Design the base that carries a small vacuum gripper on a robot flange. Datum: flange face z = 0, tool axis x = y = 0.

- Flange: 80 mm across; 40 mm centring disc needing 1.5 mm of depth; 6 mm dowel on a 63 mm circle at 45°. Two M6 cap screws at (0, ±31.5), 6 N·m, driven from above.
- Plastic housing: lands at z = 1.8. Round the M6 screws it has 9.8 mm holes, and its upper face is at z = 3. Four countersunk 2.2 mm screws enter it from below at (±14, ±26.8).
- Inner frame: x = −33.5 to 35, 45 mm wide, sits at z = 5. Pegs 3 mm, 2.5 long, at (−27.5, 0) and (21, −17.5); M2.5 screws at (−26.5, ±13.5) and (27, ±12).
- Pump: shakes, and hangs to z = 3.5 between x = −22 and 23, up to 15.4 mm wide.
- Cable grommet: beyond x = −34.3.

Side knocks reach 100 N at z = 42. We need 1,500 a year.

Each M6 screw at 6 N·m pulls with about 5,000 N, so its head must bear on metal and not on the housing. I mill the base from aluminium 6061-T6 plate in two set-ups and paint it. Two 9.4 mm collars rise to z = 3.25, which is 0.25 mm above the housing's foot. They take the heads at some 155 MPa, and also locate the housing with 0.2 mm of play all round.

The rim is only 1.8 mm thick, where the housing lands. The middle rises to 5 mm, which gives the M2.5 screws their thread and the frame's pegs their depth. It stops at x = −33.5, clear of the grommet.

A trough 17 mm wide and 2 mm deep gives the pump 0.5 mm of air below. Over the centring recess that leaves a floor of only 1.5 mm. The trough's corners have a 2.5 mm radius, which leaves 16 mm of width at x = −22. Corners of 6.5 mm would foul the pump: at x = −20.9 they narrow the trough to 13.6 mm where the pump is still 15.4 mm wide, an overlap of 0.9 mm on each side. A lobe keeps 1.7 mm of metal round the dowel hole. The knock adds only some 60 N to a bolt, little beside its preload.

The part in CadQuery (millimetres):

```python
"""Base."""

import math
import cadquery as cq

FOOT_D = 80
SEAM_Z = 1.8
FOOT_SCREWS = [(x, y) for x in (-14, 14) for y in (-26.8, 26.8)]  # from below, through the base into the housing
FOOT_SINK_D = 4.4
ISO_PCD, BOLT_HOLE_D = 63, 6.4
BOLT_Y = ISO_PCD / 2
ISO_PIN_D, ISO_PIN_ANGLE, ISO_REGISTER_D, ISO_REGISTER_H = 6, 45, 40, 1.5  # for the flange's dowel and centring disc
COLLAR_D = 9.4
COLLAR_Z = 3.25
BASE_H, PLATEAU_L, PLATEAU_W, PLATEAU_CHAMFER, PIN_BAY_R = 5, 74, 45, 0.5, 6.5
PLATEAU_END = -33.5  # cut short for the grommet
TROUGH_X, TROUGH_L, TROUGH_W, TROUGH_H = 4.5, 55, 17, 2  # room for the pump to shake
CARRIER_SCREWS = [(x, side * y) for x, y in ((-26.5, 13.5), (27, 12)) for side in (-1, 1)]
CARRIER_PEGS = [(-27.5, 0), (21, -17.5)]
CARRIER_PEG_D = 3
EDGE_BREAK = 0.3
SPIGOT_PLAY = 0.2
SCREW_HOLE_D = 2.5


def polar(radius, angle):
    return radius * math.cos(math.radians(angle)), radius * math.sin(math.radians(angle))


PIN_HOLE = polar(ISO_PCD / 2, ISO_PIN_ANGLE)
BOLTS = [(0, -BOLT_Y), (0, BOLT_Y)]


def collars(lead=0.2):
    """The collars round the bolt holes, with a lead-in at their tips."""
    neck = COLLAR_Z - lead
    shanks = cq.Workplane("XY", origin=(0, 0, SEAM_Z)).pushPoints(BOLTS).circle(COLLAR_D / 2).extrude(neck - SEAM_Z)
    tips = cq.Workplane("XY", origin=(0, 0, neck)).pushPoints(BOLTS).circle(COLLAR_D / 2).extrude(lead, taper=40)
    return shanks.union(tips)


def floor_outline(length):
    """The plan that the base's raised middle and the inner frame (the carrier) share"""
    return (
        cq.Sketch()
        .slot(length - PLATEAU_W, PLATEAU_W)
        .push([(PLATEAU_END - 5, 0)])
        .rect(10, PLATEAU_W, mode="s")
        .reset()
        .vertices("<X")
        .fillet(1.5)
        .reset()
    )


def is_pin_corner(edge):
    x, y, _ = edge.Center().toTuple()
    return abs(math.dist((x, y), PIN_HOLE) - COLLAR_D / 2) < 0.01 and math.hypot(x, y) < PLATEAU_L / 2 - 1


def make_step():
    """The base at the height of its collars, with a lobe round the dowel's hole"""
    lobe = (
        cq.Workplane("XY")
        .transformed(rotate=(0, 0, ISO_PIN_ANGLE))
        .center(ISO_PCD / 2, 0)
        .circle(COLLAR_D / 2)
        .extrude(COLLAR_Z)
    )
    return (
        cq.Workplane("XY")
        .placeSketch(floor_outline(PLATEAU_L))
        .extrude(COLLAR_Z)
        .union(lobe)
        .edges("|Z")
        .filter(is_pin_corner)
        .fillet(2.5)
    )


def plateau_outline():
    """The base's top, with a bay for the dowel"""
    return floor_outline(PLATEAU_L).push([PIN_HOLE]).circle(PIN_BAY_R, mode="s").reset()


def make_base():
    plateau = cq.Workplane("XY").placeSketch(plateau_outline()).extrude(BASE_H)
    trough = (
        cq.Workplane("XY", origin=(TROUGH_X, 0, BASE_H - TROUGH_H))
        .box(TROUGH_L, TROUGH_W, TROUGH_H, centered=(True, True, False))
        .edges("|Z")
        .fillet(2.5)  # larger corners would foul the pump's end
    )
    base = (
        cq.Workplane("XY")
        .circle(FOOT_D / 2)
        .extrude(SEAM_Z)
        .faces("<Z")
        .edges()
        .chamfer(EDGE_BREAK)
        .union(make_step())
        .union(plateau)
        .faces(">Z")
        .edges()
        .chamfer(PLATEAU_CHAMFER)
        .union(collars())
    )
    base = (
        base.copyWorkplane(cq.Workplane("XY"))
        .pushPoints(BOLTS)
        .circle(BOLT_HOLE_D / 2)
        .cutBlind(BASE_H)
        .pushPoints([PIN_HOLE])
        .circle(ISO_PIN_D / 2)
        .cutBlind(BASE_H)
        .pushPoints(CARRIER_SCREWS)
        .circle(SCREW_HOLE_D / 2)
        .cutBlind(BASE_H)
        .pushPoints(CARRIER_PEGS)
        .circle((CARRIER_PEG_D + SPIGOT_PLAY) / 2)
        .cutBlind(BASE_H)
        .pushPoints([(0, 0)])
        .circle(ISO_REGISTER_D / 2)
        .cutBlind(ISO_REGISTER_H)
    )
    return (
        base.faces("<Z")
        .workplane(origin=(0, 0, 0))
        .pushPoints(FOOT_SCREWS)
        .cskHole(SCREW_HOLE_D, FOOT_SINK_D, 90, depth=SEAM_Z)
        .cut(trough)
    )


result = make_base()
```
